Job: the piston of an air cylinder, 63 mm bore, 3 m/s, 600 a year. Keep it light, since its mass has to be braked too.

It is clamped with 21 kN between two steel sleeves whose faces are 34 mm apart; take the front one as datum. Each sleeve face is 23.3 mm outside and 16 mm inside. A 14.97 mm rod stem passes through.

It carries:
- an O-ring, 15 x 1.5, that seals the stem at the front face;
- a piston seal for a groove 53 mm at the root and 4 mm wide;
- a split wear ring, 1.5 mm thick and 7.8 mm wide, 62.8 mm outside when fitted;
- a split magnet ring, 52 mm bore, 61.5 mm outside, 4.8 mm wide;
- at each end a soft bumper 4 mm thick, flush with the sleeve's face. Its bore is 22 mm for the 2 mm next to the piston, then 25 mm.

Trapped air loads either side with up to 8.8 kN.

Aluminium 6061-T6 keeps the moving mass down and still carries the clamp. The tightest place is 2 mm behind the front face, where the O-ring's seat meets the hub's neck. Between 17.4 and 22 mm across, 142 mm² remain, so 21 kN gives 148 MPa.

The body is 62.2 mm across, 0.4 mm clear of the bore a side. The wear ring is only 0.1 mm clear, so it touches first and the metal never rubs.

Three grooves sit side by side: the magnet's at 6.5 to 11.5 mm from the front, the seal's at 14 to 18 mm, and the wear ring's at 20 to 28 mm, its root 59.8 mm. All are turned in the same chucking as the bore, so seal and guide run true to the rod.

Each end has a hub 24 mm across and 4 mm long, necked to 22 mm next to the body. The bumper buttons into the neck without glue. The O-ring's seat is 17.4 mm across and 2 mm deep, which squeezes the cord by 19%.

The part in FreeCAD (millimetres):

```python
"""Piston."""

import FreeCAD as App
import Part
from FreeCAD import Vector

BORE = 63
STROKE = 200
LEAD, SMALL_LEAD = 0.5, 0.3
TUBE_L = 274
SPIGOT_L = 13
STEM_D = 15
SPACER_L = 7
PISTON_D = 62.2
HUB_D, HUB_L, NECK_D, NECK_L = 24, 4, 22, 2
MAGNET_GROOVE = (6.5, 5, 52)
SEAL_GROOVE = (14, 4, 53)
WEAR_GROOVE = (20, 8, 59.8)
PISTON_GASKET_D, PISTON_GASKET_L = 17.4, 2
PISTON_L = TUBE_L - 2 * (SPIGOT_L + SPACER_L) - STROKE


def band(inner, outer, start, width):
    """A plain ring or groove."""
    base = Vector(0, 0, start)
    return Part.makeCylinder(outer / 2, width, base).cut(Part.makeCylinder(inner / 2, width, base))


piston = Part.makeCylinder(PISTON_D / 2, PISTON_L - 2 * HUB_L, Vector(0, 0, HUB_L))
piston = piston.makeChamfer(LEAD, [e for e in piston.Edges if isinstance(e.Curve, Part.Circle)])
# Hubs, necked to hold the bumpers
piston = piston.fuse(Part.makeCylinder(HUB_D / 2, PISTON_L)).removeSplitter()
for start in (HUB_L - NECK_L, PISTON_L - HUB_L):
    piston = piston.cut(band(NECK_D, BORE, start, NECK_L))
for start, width, root in (MAGNET_GROOVE, SEAL_GROOVE, WEAR_GROOVE):
    piston = piston.cut(band(root, BORE, start, width))
# Bore, with the gasket's seat at the front
piston = piston.cut(Part.makeCylinder(STEM_D / 2, PISTON_L))
piston = piston.cut(Part.makeCylinder(PISTON_GASKET_D / 2, PISTON_GASKET_L))
piston = piston.cut(Part.makeCone(STEM_D / 2 + SMALL_LEAD, STEM_D / 2, SMALL_LEAD, Vector(0, 0, PISTON_GASKET_L)))
piston = piston.removeSplitter()
ends = [e for e in piston.Edges
        if isinstance(e.Curve, Part.Circle)
        and (abs(e.CenterOfMass.z) < 1e-4 or abs(e.CenterOfMass.z - PISTON_L) < 1e-4)]
piston = piston.makeChamfer(SMALL_LEAD, ends)

result = piston
Part.show(result)
```
